Design the left-handed propeller for a ducted thruster on an underwater vehicle: it should give about 63 N at standstill from 0.65 N·m at 3,200 rpm, with 1 N·m at peak, ahead and astern. Measured back from the duct's front rim, a 16 mm spinner clamps it at 11 mm, a cross pin of 3 x 18 mm in the 7 mm shaft drives it at 24.5 mm, a 20 mm motor nose begins at 28 mm, and struts begin at 42 mm; the duct's bore is 91 mm. It runs in silty fresh or salt water, and 180 are needed a year.

For 180 a year of one hand I don't want a mould, so I print it in PA12, which also makes the twisted blades free of tool access.

Through the duct's free 0.0062 m², 63 N needs a jet of √(63 / 6.2) = 3.2 m/s. A pitch of 80 mm at 3,200 rpm advances 4.3 m/s, which leaves room for slip. Three wide, square-tipped blades reach 89 mm, 1 mm clear of the duct. Their sections are symmetrical front to back because it must also push astern.

Each blade carries 21 N at about 31 mm radius. At the hub, a section some 17 mm wide and 5 mm thick sees about 14 MPa. At the 1 N·m peak thrust grows with torque, so it sees 14 / 0.65 = 22 MPa, about half of the 45 MPa that printed PA12 bears. The edges stay 0.9 mm thick so that they print soundly.

The hub grows from 16 to 20 mm, matching spinner and nose. A 3.2 mm slot, open to the rear, drops over the pin. At 1 N·m the pin presses on it with about 5 MPa.

The model, in build123d:

```python
"""Left propeller."""

import math
from functools import cache
from build123d import *

SIDES = (1, -1)                                     # front and back face of a blade
DOWN = (Align.CENTER, Align.CENTER, Align.MAX)
DUCT_L = 50
PROP_D, PROP_PITCH, BLADES, HUB_FRONT, HUB_REAR, HUB_D = 89, 80, 3, -11, -27, 20
BLADE_ROWS = [(6, 14, 5.4), (16, 24, 4.2), (26, 36, 3), (36, 46, 2.2), (46, 52, 1.8)]        # radius, chord, thickness
BLADE_EDGE = 0.9
SPINNER_D = 16
HUB_SEAT = 7
DRIVE_PIN_D = 3
DRIVE_PIN_AT = -24.5


def outline(corners, on=Plane.XY):
    """A flat outline through corners (x, y, radius)."""
    with BuildSketch(on) as sketch:
        with BuildLine():
            Polyline(*[c[:2] for c in corners], close=True)
        make_face()
        for x, y, *radius in corners:
            if radius and radius[0]:
                fillet(sketch.vertices().sort_by_distance((x, y, 0))[0], radius[0])
    return sketch.sketch


def section(*corners):
    """The half section of a round piece through corners (diameter, z, chamfer)."""
    plain, points = [Vector(c[0] / 2, c[1]) for c in corners], []
    for k, (corner, here) in enumerate(zip(corners, plain)):
        neighbours = plain[k - 1], plain[(k + 1) % len(plain)]
        points += [here + (p - here).normalized() * corner[2] for p in neighbours] if corner[2:] else [here]
    return outline([(p.X, p.Y) for p in points], Plane.XZ)


@cache
def make_left_propeller():
    """Three wide, square-tipped blades of constant pitch; a slot across the hub takes the drive pin."""
    with BuildPart() as blade:
        for radius, chord, thick in BLADE_ROWS:
            with BuildSketch(Plane.YZ.offset(radius)):
                with BuildLine(Plane.XY * Pos(0, (HUB_FRONT + HUB_REAR) / 2) * Rot(0, 0, -math.degrees(math.atan2(PROP_PITCH, 2 * math.pi * radius)))):
                    for s in SIDES:
                        ThreePointArc((-s * chord / 2, s * BLADE_EDGE / 2), (0, s * thick / 2), (s * chord / 2, s * BLADE_EDGE / 2))
                        Line((s * chord / 2, s * BLADE_EDGE / 2), (s * chord / 2, -s * BLADE_EDGE / 2))
                make_face()
        loft()
        Cylinder(PROP_D / 2, 4 * DUCT_L, mode=Mode.INTERSECT)
    with BuildPart() as part:
        revolve(section((0, HUB_FRONT), (SPINNER_D, HUB_FRONT), (HUB_D, HUB_REAR), (0, HUB_REAR)), Axis.Z)
        with PolarLocations(0, BLADES):
            add(blade.part)
        Cylinder((HUB_SEAT + 0.2) / 2, 4 * DUCT_L, mode=Mode.SUBTRACT)
        with Locations((0, 0, DRIVE_PIN_AT + DRIVE_PIN_D / 2)):
            Box(HUB_D + 0.6, DRIVE_PIN_D + 0.2, 10, align=DOWN, mode=Mode.SUBTRACT)
    return part.part


result = make_left_propeller()
```
